Divides the two oil rooms of a cylinder and carries its force to the rod. Distances are from the face that meets the end cap.

- Barrel: 70 H8. Stroke 156 mm between the cap's flat face and the gland's nose, which are 209 mm apart.
- Cap: has a recess 32 mm wide, 10 mm deep. Gland's nose: flat from 35 to 67 mm diameter.
- Oil ways enter the barrel at 6 to 12 mm with the piston on the cap, and at 41 to 47 mm with it on the gland. Neither may be shut off or crossed by the seal.
- Rod: 30 mm, its end face at 41 mm, clamped by an M16x60 bolt with 94 kN. The bolt's head is 24 mm wide, 16 mm high, and its tip must reach 29 mm into the rod.
- Bought rings: seal 70 x 59 x 4.2 over an O-ring; wear ring 70 x 67 x 9.8; O-ring 29.5 x 2.5 for the rod.
- Push 69.3 kN, pull 56.5 kN. 2,000 a year.

Stroke and stop faces leave 53 mm for the piston's length. It is turned from C45, with lands, grooves and rod socket in one chucking so that they run true.

Both ends are reduced to let oil in at the stops. On the cap's side a 58 mm skirt, 13 mm long, leaves a 6 mm ring of space under the oil way. Two 5 mm holes take the oil on to the recess round the bolt's head. On the gland's side a 50 mm hub does the same and holds the rod's end, 12 mm deep, with the O-ring's groove inside.

The bolt's recess is 10 mm deep, so 6 mm of the head stands out into the cap's.

The seal's groove runs from 32 to 36.2 mm and stays clear of both oil ways. The body is 69.5 mm in diameter. The wear ring stands proud of it and keeps steel off the bore.

CAD program (FreeCAD, mm):

```python
"""Piston."""

import FreeCAD as App
import Part
from FreeCAD import Vector

ROD_D = 30
EDGE = 0.5  # broken edges
RECESS_D, RECESS_L = 32, 10  # in cap and piston, round the bolt's head
PISTON_L, PISTON_D = 53, 69.5
SKIRT_D, SKIRT_L, SKIRT_HOLE = 58, 13, 5  # lets oil in at the closed end
HUB_D, HUB_L = 50, 12  # holds the rod's end, and lets oil in at the open end
WEAR_Z, WEAR_W, WEAR_D = 17, 10, 67
SEAL_Z = 32
SEAL_W = 4.2
SEAL_D = 59
SOCKET_RING_Z, SOCKET_RING_W, SOCKET_RING_D = 46.5, 3.15, 34  # O-ring groove round the rod
BOLT_HOLE = 17

hub = PISTON_L - HUB_L

# half section, as (radius, z)
wall = [
    # bolt hole and recess
    (BOLT_HOLE / 2, RECESS_L + EDGE),
    (BOLT_HOLE / 2 + EDGE, RECESS_L),
    (RECESS_D / 2, RECESS_L),
    (RECESS_D / 2, 0),
    # skirt
    (SKIRT_D / 2 - EDGE, 0),
    (SKIRT_D / 2, EDGE),
    (SKIRT_D / 2, SKIRT_L),
    (PISTON_D / 2 - EDGE, SKIRT_L),
    (PISTON_D / 2, SKIRT_L + EDGE),
    # wear ring groove
    (PISTON_D / 2, WEAR_Z),
    (WEAR_D / 2, WEAR_Z),
    (WEAR_D / 2, WEAR_Z + WEAR_W),
    (PISTON_D / 2, WEAR_Z + WEAR_W),
    # seal groove
    (PISTON_D / 2, SEAL_Z),
    (SEAL_D / 2, SEAL_Z),
    (SEAL_D / 2, SEAL_Z + SEAL_W),
    (PISTON_D / 2, SEAL_Z + SEAL_W),
    # hub
    (PISTON_D / 2, hub - EDGE),
    (PISTON_D / 2 - EDGE, hub),
    (HUB_D / 2, hub),
    (HUB_D / 2, PISTON_L - EDGE),
    (HUB_D / 2 - EDGE, PISTON_L),
    # rod socket and its O-ring groove
    (ROD_D / 2 + EDGE, PISTON_L),
    (ROD_D / 2, PISTON_L - EDGE),
    (ROD_D / 2, SOCKET_RING_Z + SOCKET_RING_W),
    (SOCKET_RING_D / 2, SOCKET_RING_Z + SOCKET_RING_W),
    (SOCKET_RING_D / 2, SOCKET_RING_Z),
    (ROD_D / 2, SOCKET_RING_Z),
    (ROD_D / 2, hub),
    (BOLT_HOLE / 2, hub),
]
outline = Part.makePolygon([Vector(r, 0, z) for r, z in wall + wall[:1]])
piston = Part.Face(outline).revolve(Vector(0, 0, 0), Vector(0, 0, 1), 360)

skirt_holes = Part.makeCylinder(
    SKIRT_HOLE / 2, PISTON_D, Vector(0, -PISTON_D / 2, SKIRT_L / 2), Vector(0, 1, 0)
)

result = piston.cut(skirt_holes)
Part.show(result)
```
